The tip of a pallet truck's fork is covered by a flat plate; below it, the front and sides are still open. Design the part that closes them and holds the tip's sensor. Measure from the fork's end face and from the floor with the fork down.

- Cover plate: underside at 80 mm. It narrows from 174 mm wide at the fork to 64 mm at its front, 110 mm ahead, with front corners of 15 mm radius.
- Sensor: M18 x 1, 50 mm long, looking straight ahead on the centreline, 57.5 mm up, with a lock nut behind the wall.
- Floor clearance: at least 30 mm.
- It meets pallet blocks at creeping speed, and must not catch on them.
- Two a truck, 600 a year.

A smooth, blunt wedge finds its way past a pallet block, so this part follows the cover plate's edge all round: one strip of 5 mm S355 with two bends, welded under the plate. The bends have 10 mm inside radius, which makes 15 mm outside, flush with the plate.

The strip is 45 mm high and ends 35 mm above the floor. Its flat front carries the sensor halfway up, with equal metal above and below the hole. Tapped M18 x 1, the wall gives five turns of thread, and the lock nut behind it fixes the sensor.

On the outside, the side ends start 4 mm from the fork's end face along the slope. They are cut square, so their inside corners come nearer to that face, and 1.3 mm is left there. The sides of a bent strip can easily be 1 mm too long: a start at 3 mm would leave only 0.4 mm at the inside corners, and the strip could foul the fork when it is put in place.

The model, in CadQuery:

```python
"""Fork nose."""

import math
import cadquery as cq

FORK_W = 174
FORK_T = 5
FORK_R = 10
FORK_TOP = 85
NOSE_L = 110
NOSE_X = 32
NOSE_LOW = 35
FORK_UNDER = FORK_TOP - FORK_T
SENSOR_D = 18

lean = math.atan2(NOSE_L, FORK_W / 2 - NOSE_X)
heel = (FORK_W / 2 - 4 * math.cos(lean), 4 * math.sin(lean))  # keeps the inside corners, too, clear of the fork's end
inner_heel = (heel[0] - FORK_T * math.sin(lean), heel[1] - FORK_T * math.cos(lean))

# FORK_R is the bend's inside radius
outer_r = FORK_R + FORK_T
bend_x = NOSE_X - outer_r * math.tan(lean / 2)
bend_y = NOSE_L - outer_r


def on_bend(r, angle):
    """A point at radius r about the bend's centre, angle from +y towards +x."""
    return bend_x + r * math.sin(angle), bend_y + r * math.cos(angle)


nose = (
    cq.Workplane("XY", origin=(0, 0, NOSE_LOW))
    .moveTo(0, NOSE_L)
    .lineTo(bend_x, NOSE_L)
    .threePointArc(on_bend(outer_r, lean / 2), on_bend(outer_r, lean))
    .lineTo(*heel)
    .lineTo(*inner_heel)
    .lineTo(*on_bend(FORK_R, lean))
    .threePointArc(on_bend(FORK_R, lean / 2), on_bend(FORK_R, 0))
    .lineTo(0, NOSE_L - FORK_T)
    .close()
    .extrude(FORK_UNDER - NOSE_LOW)
    .mirror("YZ", union=True)
)

sensor_hole = (
    cq.Workplane("XZ", origin=(0, NOSE_L, (NOSE_LOW + FORK_UNDER) / 2))
    .circle(SENSOR_D / 2)
    .extrude(FORK_T)
)

result = nose.cut(sensor_hole)
```
